- Closes one side of the eye at the end of a spring balancer's rod, on a robot's shoulder, and keeps the eye's bearing in place.
- Datum: the side face of the bearing's outer ring, which is 90 mm across. From there the eye's bore, 89.99 mm, runs on for 13.5 mm to the eye's outer face.
- A shaft seal 50 × 68 × 8 sits in the cover, level with the eye's outer face, and runs on a 50 mm pin.
- Nothing may stand out beyond the eye's face, because a lug swings close by.
- The rod's pull of up to 41 kN passes through the bearing, not the cover. Only stray side forces reach it.
- Grease inside, hose water outside; neither may pass round the cover.
- 600 a year.

A ring 13.5 mm thick fills the space exactly: one face stops the bearing's outer ring, the other lies level with the eye. There is no room for screw heads, and the side forces are small, so the cover is pressed in. Its outside is ground to 90.08 mm, which gives 0.09 of interference.

A press fit alone isn't a sure seal against hose water. A groove 4 mm wide, with its floor at 85 mm diameter, therefore takes an 85 × 3 O-ring. The bore leaves 2.5 mm for the 3 mm cord, a squeeze of 17%. Lands of 3 and 5.5 mm remain on its two sides to carry the fit.

The 68 mm bore holds the seal and has a 1 mm chamfer at its mouth. A 1 mm lead on the inner edge starts the cover straight. It is turned from C45 tube, which wastes little metal. The steel is bare, so its outer face needs grease against rust.

The part in CadQuery (millimetres):

```python
"""Eye cover."""

import cadquery as cq

LIGHT_PRESS = 0.01
HEAVY_PRESS = 0.09
EYE_BEARING = (40, 90, 23)  # 21308
EYE_SEAL = (50, 68, 8)
EYE_W = 50
EYE_COVER_R, EYE_COVER_T = (EYE_BEARING[1] - LIGHT_PRESS + HEAVY_PRESS) / 2, (EYE_W - EYE_BEARING[2]) / 2
EYE_COVER = [(EYE_SEAL[1] / 2, 0), (44, 0), (EYE_COVER_R, 1), (EYE_COVER_R, 4), (42.5, 4), (42.5, 8), (EYE_COVER_R, 8), (EYE_COVER_R, EYE_COVER_T),
             (EYE_SEAL[1] / 2 + 1, EYE_COVER_T), (EYE_SEAL[1] / 2, EYE_COVER_T - 1)]  # groove for an O-ring 85 x 3

result = cq.Workplane("XZ").polyline(EYE_COVER).close().revolve(360, (0, 0, 0), (0, 1, 0))
```
